Under the table of a radiopharmacy cell hangs a radiation meter in a heavy lead pot. Something must carry the pot from below.

- The pot is 290 mm across, flat underneath, and weighs 261 kg. The meter in it adds 8 kg.
- Four upright M10 rods hang from the table at the corners of a 300 mm square, centred on the pot. Nuts below take the load.
- The meter's 5 mm cable leaves through a 20 mm hole in the middle of the pot's foot.
- The load is steady. The place is dry, indoors and out of sight.
- It is raised with the pot on it and must go over all four rods at once.
- 40 a year.

A flat plate does the whole job: the pot stands on it and the rods pass its corners. It is laser-cut from 10 mm S235 and painted, since nobody sees or wipes it.

The plate is 350 mm square, which leaves 25 mm from each rod's centre to the edges. The corners are rounded at 25 mm, concentric with the rods. The rod holes are 11 mm, so that four hanging M10 rods find them together. A 20 mm hole in the middle continues the pot's cable way.

The total load is 269 x 9.81 = 2,640 N. Across the middle, two rods lift 1,320 N at 150 mm, against half the pot at about 61 mm: 117 N m. The section there is 330 mm wide and 10 mm thick, or 5,500 mm³, which gives 21 MPa. The plate stays stiff and needs no ribs.

The part in CadQuery (millimetres):

```python
"""Well platform."""

import cadquery as cq

TABLE_THICK = 10
HANGER = 150

result = (
    cq.Workplane("XY")
    .box(2 * HANGER + 50, 2 * HANGER + 50, TABLE_THICK, centered=(True, True, False))
    .translate((0, 0, -TABLE_THICK))
    .edges("|Z")
    .fillet(25)
    .faces(">Z")
    .workplane(origin=(0, 0, 0))
    .rarray(2 * HANGER, 2 * HANGER, 2, 2)
    .hole(11)
    .faces(">Z")
    .workplane(origin=(0, 0, 0))
    .hole(20)
)
```
